- A fixed contact for the left pole of a 250 A knife switch. It joins the customer's bar to a pair of moving blades.
- Measure from the rotor axis and the pole's middle plane.
- Bar or lug: 25 mm wide, M10 bolt in an 11 mm hole, 69 mm above the axis, its joint offset 5 mm to the left of the pole. The end is 12.5 mm above the hole.
- Blades: their tips turn at 26.5 mm radius and stop leaning 22° forward of upright. They rest 2.2 mm apart and must each be spread by 0.4 mm.
- Rotor: 16.35 mm radius. The blades' pegs and a locator turn with it in the gap between the blades, and reach 18.6 mm from the axis.
- Moulded sleeve of a tie rod, 8.8 mm in diameter, passes through 36 mm up and 5 mm forward. The housing halves clamp the piece and end 44 mm up.
- An arc runner has its tip 13.4 mm forward and 29.6 up; the arc should cross to it over 2 to 3 mm.
- The same piece serves below, turned half a turn about the axis.
- 60,000 a year.

The blades need a 3 mm knife (2.2 + 2 × 0.4), and 25 × 3 mm of copper carries 250 A at 3.3 A/mm². So one thickness serves throughout, and the piece can be stamped from copper ETP strip and tinned.

The knife's edge stands 19.5 mm from the axis. That clears the rotor by 3.1 mm, but the pegs and the locator by only 0.9 mm, and overlaps the blade tips by 7 mm.

The tie rod falls within the bar's width. Copper therefore passes on both sides of a 9.1 mm hole, with an eye bulging forward. About 52 mm² remains there, or 4.8 A/mm², over a short length.

A small horn in front of the knife comes within about 2.7 mm of the runner, to draw the arc off the contact face.

The 5 mm offset is a 45° crank with 3 mm inside radius. Its first bend begins 44.1 mm up, just clear of the housing, so the clamped part stays flat.

CAD program (FreeCAD, mm):

```python
"""Left terminal. The origin is on the rotor axis, in the pole's middle plane; X points to the rear, Y up and Z to the right."""

from math import radians, sin, tan
import FreeCAD as App
import Part
from FreeCAD import Vector

AXIS_Z = 81.5
HEIGHT = 88
RODS = ((-5, 36), (5, -36))
BAR_W, BAR_T, BAR_HOLE, BAR_END = 25, 3, 11, 12.5
SHOULDER, KNIFE_EDGE, KNIFE_BACK = 48, 19.5, 16
NECK_FRONT, NECK, KNIFE_TOP, SPIGOT_HOLE, EYE_R = -10, 42.5, 40, 9.1, 7.6  # copper passes on both sides of the rod
KNIFE_NOSE, HORN_FRONT, HORN_FOOT, HORN_TOP = (-7.7, 18.3), -12, 24.4, 27.5  # the horn leads the arc to the runner
CRANK, CRANK_AT, CRANK_ANGLE = 5, 46, 45


def profile(corners):
    """A face through corners (x, y) or (x, y, radius), counter-clockwise."""
    points = [Vector(c[0], c[1], 0) for c in corners]
    edges, ends = [], []  # ends: where each corner starts and stops
    for i, corner in enumerate(corners):
        p = points[i]
        if len(corner) == 2:
            ends += [p, p]
            continue
        radius = corner[2]
        back = (points[i - 1] - p).normalize()
        ahead = (points[(i + 1) % len(points)] - p).normalize()
        half = back.getAngle(ahead) / 2
        start = p + back * (radius / tan(half))
        end = p + ahead * (radius / tan(half))
        middle = p + (back + ahead).normalize() * (radius / sin(half) - radius)
        edges.append(Part.Arc(start, middle, end).toShape())
        ends += [start, end]
    for a, b in zip(ends[1::2], ends[2::2] + ends[:1]):
        edges.append(Part.makeLine(a, b))
    return Part.Face(Part.Wire(Part.sortEdges(edges)[0]))


def bent(thickness, radius):
    """The section of the cranked strip, from its thickness and inside radius."""
    knee = CRANK_AT + CRANK / tan(radians(CRANK_ANGLE))
    t = thickness / 2
    shift = t * tan(radians(CRANK_ANGLE / 2))
    outside = radius + thickness
    return profile([(0, -t), (CRANK_AT + shift, -t, outside), (knee + shift, CRANK - t, radius), (AXIS_Z + 1, CRANK - t),
                    (AXIS_Z + 1, CRANK + t), (knee - shift, CRANK + t, outside), (CRANK_AT - shift, t, radius), (0, t)])


def terminal_outline(top=AXIS_Z, shoulder=SHOULDER):
    front, z = RODS[0][0] - EYE_R, RODS[0][1]
    flat = EYE_R * tan(radians(22.5))
    root = flat + NECK_FRONT - front
    return [(*KNIFE_NOSE, 1.5), (-2, KNIFE_EDGE, 5), (KNIFE_BACK, KNIFE_EDGE, 5), (KNIFE_BACK, KNIFE_TOP, 2), (BAR_W / 2, NECK, 2),
            (BAR_W / 2, top, 1.5), (-BAR_W / 2, top, 1.5), (-BAR_W / 2, shoulder), (NECK_FRONT, shoulder),
            (NECK_FRONT, z + root, 1.5), (front, z + flat, 5), (front, z - flat, 5), (NECK_FRONT, z - root, 1.5),  # eye round the rod
            (NECK_FRONT, HORN_TOP + 1, 1.5), (HORN_FRONT, HORN_TOP, 1.5), (HORN_FRONT, HORN_FOOT, 2)]


def make_right_terminal():
    section = bent(BAR_T, BAR_T)
    section.Placement = App.Placement(Vector(-BAR_W, 0, 0), App.Rotation(Vector(1, 1, 1), 120))  # x to y, y to z
    strip = section.extrude(Vector(2 * BAR_W, 0, 0))

    outline = profile(terminal_outline(shoulder=HEIGHT / 2))
    outline.translate(Vector(0, 0, -2 * CRANK))
    terminal = strip.common(outline.extrude(Vector(0, 0, 4 * CRANK)))

    notch = Part.makeBox(BAR_W, 4.6, 5.2, Vector(-BAR_W, SHOULDER - CRANK_AT - 4.6, -2.6))
    slope = App.Placement(Vector(NECK_FRONT, CRANK_AT, 0), App.Rotation(Vector(1, 0, 0), CRANK_ANGLE))
    terminal = terminal.cut(notch.transformed(slope.toMatrix()))  # the shoulder lies on the slope

    bar_hole = Part.makeCylinder(BAR_HOLE / 2, 4 * CRANK, Vector(0, AXIS_Z - BAR_END, -2 * CRANK))
    spigot_hole = Part.makeCylinder(SPIGOT_HOLE / 2, 4 * CRANK, Vector(*RODS[0], -2 * CRANK))
    return terminal.cut(bar_hole).cut(spigot_hole).removeSplitter()


result = make_right_terminal().mirror(Vector(0, 0, 0), Vector(0, 0, 1))
Part.show(result)
```
